Every energy meter we make, 50,000 a year, carries its serial number on the outside of the case, so that stores and installers can identify it before it goes on the rail.

- It goes on a flat side wall of moulded polycarbonate, with a free field of about 50 x 18 mm.
- The wall leans inwards by 0.75° from the case's widest line. The label's lower edge will be 7.5 mm above that line.
- The next device on the rail may stand right against the widest line, and the label should not push it away.
- It must stay on and readable in cabinet air up to 55 °C.

The lean of the wall sets the thickness: 7.5 mm above the widest line it has gained 7.5 x tan 0.75° = 0.1 mm. A film of 0.1 mm therefore ends level with the widest line, and a neighbouring device does not rub on it.

Self-adhesive polyester film is stable at 55 °C and takes print well. At 14 x 4 mm the label holds one line of digits and uses little of the field. Its corners are rounded by 0.5 mm, since sharp ones lift first. A steel-rule die cuts it from the printed roll.

Once the meter stands between others the label is hidden, so it serves for identification before mounting only.

The model, in FreeCAD:

```python
"""Serial label."""

import FreeCAD as App
import Part
from FreeCAD import Vector

LABEL_L = 14
LABEL_H = 4
LABEL_T = 0.1

label = Part.makeBox(LABEL_L, LABEL_H, LABEL_T, Vector(-LABEL_L / 2, -LABEL_H / 2, 0))
corners = [e for e in label.Edges if abs(e.CenterOfMass.z - LABEL_T / 2) < 1e-4]
label = label.makeFillet(0.5, corners)

result = label
Part.show(result)
```
